- Drives the output wheel of an RC servo and carries the wheel that turns it.
- Datum: lower end of the pinion, on its axis; mm.
- Runs free on a fixed, ground pin, 1.99 across.
- Output wheel: 42 teeth, module 0.4, shift −0.4, 20° pressure angle, at 11.0 centres, z 0 to 4.5. Ratio 42:13.
- Driving wheel: z 4.9 to 6.6 at its hub. Its toothed hole follows this pinion's own form, 4.9 across the lands and 5.78 across the tips.
- Ends: another gear's end at z 0, a bush face at z 6.9; 0.2 of end play. Only this pinion may touch the bush.
- Stall: 1.0 N m, 350 N at the teeth, both directions, for seconds at a time.
- Free play at the output matters.
- Greased; 50,000 a year.

350 N over 4.5 mm at module 0.4 gives nearly 500 MPa at the tooth root, so this is case-hardening steel, turned and hobbed.

The ratio sets 13 teeth. A profile shift of +0.4 keeps them from being undercut and leaves 1.25 mm of steel between tooth root and bore. The teeth are thinned by only 0.015 mm, as play here reaches the horn almost directly.

One hobbing pass cuts the whole length of 6.7 mm. The top 1.8 mm is turned down to 5.8 mm first, so the same teeth, shortened, become the key for the wheel. This stub is 0.02 mm tight in the hole and is left soft when the rest is hardened, so that it can be pressed in. It stands 0.1 mm out of the wheel's hub and takes the thrust.

The bore is 2.02 mm, 0.03 mm free on the pin, with a lead-in at both ends.

The part in CadQuery (millimetres):

```python
"""Third pinion, drawn upside down: z = 0 is its upper end, at the stub, and the brief's datum lies at z = 6.7."""

from math import acos, cos, degrees, pi, radians, sin, tan
import cadquery as cq

THIRD_PINION = (0.4, 13, 0.4, 0.015)
PRESSURE_ANGLE, ROOT_ROUND = 20, 0.3
END_PLAY = 0.2
BREAK = 0.1
WHEEL_GAP = 2 * END_PLAY  # between wheels that overlap: half of it is left when one floats up
FIRST_Z, FIRST_FACE, SECOND_FACE, THIRD_FACE, OUTPUT_FACE = 25.2, 1.0, 1.2, 2.2, 4.5  # the lowest wheel's underside, and the wheels' widths
SECOND_Z = FIRST_Z + FIRST_FACE + WHEEL_GAP
OUTPUT_Z = SECOND_Z + SECOND_FACE + WHEEL_GAP
THIRD_Z = OUTPUT_Z + OUTPUT_FACE + WHEEL_GAP
CENTRE_SEAT = 2.0
PIN_SNUG = 0.01
PIN_PLAY = 0.03
CENTRE_PIN_D = CENTRE_SEAT - PIN_SNUG
CENTRE_BORE = round(CENTRE_PIN_D + PIN_PLAY, 2)
THIRD_STUB = 5.8
DISH_DEPTH = 0.5
THRUST = 0.1  # a pinion's end stands proud of its wheel
THIRD_STUB_L = THIRD_FACE - DISH_DEPTH + THRUST
THIRD_PINION_Z = OUTPUT_Z
THIRD_TOP = THIRD_Z + THIRD_STUB_L
THIRD_PINION_L = THIRD_TOP - THIRD_PINION_Z


def tip_radius(gear):
    module, teeth, shift, _ = gear
    return module * (teeth / 2 + 1 + shift)


def root_radius(gear):
    module, teeth, shift, _ = gear
    return module * (teeth / 2 - 1.25 + shift)


def polar(radius, angle):
    return radius * cos(radians(angle)), radius * sin(radians(angle))


def flank(gear, low, high):
    """An involute flank of the tooth on +X between two radii, as (radius, half angle in degrees)."""
    module, teeth, shift, thinning = gear
    alpha = radians(PRESSURE_ANGLE)
    base = module * teeth / 2 * cos(alpha)
    half = (pi / 2 + 2 * shift * tan(alpha) - thinning / module) / teeth + tan(alpha) - alpha
    radii = [low + (high - low) * share for share in (0, 0.15, 0.4, 0.7, 1)]
    return [(r, degrees(half - tan(roll := acos(min(base / r, 1))) + roll)) for r in radii]


def teeth_plan(teeth, points, root):
    """The outline of a toothed wheel: two flanks and a tip for each tooth, and an arc down to the root between them."""
    (low, low_half), (tip, tip_half), pitch = points[0], points[-1], 360 / teeth
    plan = cq.Workplane("XY")
    for at in (k * pitch for k in range(teeth)):
        plan = (
            plan.spline([polar(r, at - half) for r, half in points])
            .threePointArc(polar(tip, at), polar(tip, at + tip_half))
            .spline([polar(r, at + half) for r, half in reversed(points)])
            .threePointArc(polar(root, at + pitch / 2), polar(low, at + pitch - low_half))
        )
    return plan.close()


def gear_plan(gear):
    return teeth_plan(gear[1], flank(gear, root_radius(gear) + ROOT_ROUND * gear[0], tip_radius(gear)), root_radius(gear))


def bored_profile(bore, outside, length):
    """Half section of a bored blank: lead-ins at both ends of the bore, and outside the given points."""
    r = bore / 2
    return [(r + BREAK, 0), *outside, (r + BREAK, length), (r, length - BREAK), (r, BREAK)]


def pinion_profile(gear, bore, length, stub, stub_l):
    """A pinion's blank, with its stub at z = 0."""
    tip = tip_radius(gear)
    return bored_profile(bore, [(stub / 2 - BREAK, 0), (stub / 2, BREAK), (stub / 2, stub_l), (tip, stub_l), (tip, length)], length)


THIRD_PINION_BLANK = pinion_profile(THIRD_PINION, CENTRE_BORE, THIRD_PINION_L, THIRD_STUB, THIRD_STUB_L)

result = (
    cq.Workplane("XZ")
    .polyline(THIRD_PINION_BLANK)
    .close()
    .revolve(360, (0, 0, 0), (0, 1, 0))
    .intersect(gear_plan(THIRD_PINION).extrude(THIRD_PINION_L))
)
```
